- Sits on the nose of a long air cylinder and guides a tube that moves beside the piston rod for 400 mm, so that the gripper below can't turn.
- Datum: cylinder axis and the nose's end.
- Cylinder: nose thread M22 x 1.5, 22 mm long; barrel 27 mm across behind it. A nut 27 mm across flats and 8 mm high locks the block.
- Tube: 12 mm, parallel to the axis, 35 mm from it. It runs in two sintered bushes, 12 x 16 x 20 mm.
- The gripper's holder comes to 15 mm below the nose's end.
- If the gripper is held fast while the unit pulls, the tube puts a moment of 59 N m into the block, in the plane of both axes.
- Air near the mould reaches 70 °C. Quantity: 150 a year.

The tube's moment has to become a pair of forces on the bushes, so they should be far apart. A tower 56 mm high puts their centres at 36 mm: 59 N m / 0.036 m = 1.6 kN each, or about 7 MPa in a 12 x 20 mm bush.

The ledge on the cylinder's nose is 12 mm thick. With the 8 mm nut it fills 20 of the nose's 22 mm. At the tower's foot it is bent with 59,000 / 720 = 82 MPa. Beside the thread only 4 mm is left on each side, and about half the moment has passed into the nose there, which gives roughly 150 MPa. 6061-T6 stands that.

The tower starts 21 mm from the cylinder's axis, clear of the barrel and the nut's corners. The nose thread and the bushes' bore are milled in one set-up, because they must be parallel over a 400 mm stroke.

The model, in CadQuery:

```python
"""Guide block."""

import cadquery as cq

M22_FINE = (22, 1.5)
LEAD = 0.5  # lead-in of fitted bores
TUBE_Y = 35
GUIDE_BLOCK_W, GUIDE_LEDGE_T, GUIDE_TOWER_H, GUIDE_TOWER_W = 30, 12, 56, 28
BUSH_D = 16

half, near, far = GUIDE_BLOCK_W / 2, TUBE_Y - GUIDE_TOWER_W / 2, TUBE_Y + GUIDE_TOWER_W / 2

ledge = cq.Workplane("XY").box(GUIDE_BLOCK_W, far + half, GUIDE_LEDGE_T, centered=False).translate((-half, -half, 0))
tower = cq.Workplane("XY").box(GUIDE_BLOCK_W, GUIDE_TOWER_W, GUIDE_TOWER_H, centered=False).translate((-half, near, 0))

guide = (
    ledge.union(tower)
    .faces("<Z").workplane(origin=(0, 0, 0)).hole(M22_FINE[0])
    .faces("<Z").workplane(origin=(0, TUBE_Y, 0)).hole(BUSH_D)
)

# Fitted bores with a lead-in.
guide = guide.edges("%CIRCLE").edges(cq.selectors.RadiusNthSelector(0)).chamfer(LEAD)

result = guide
```
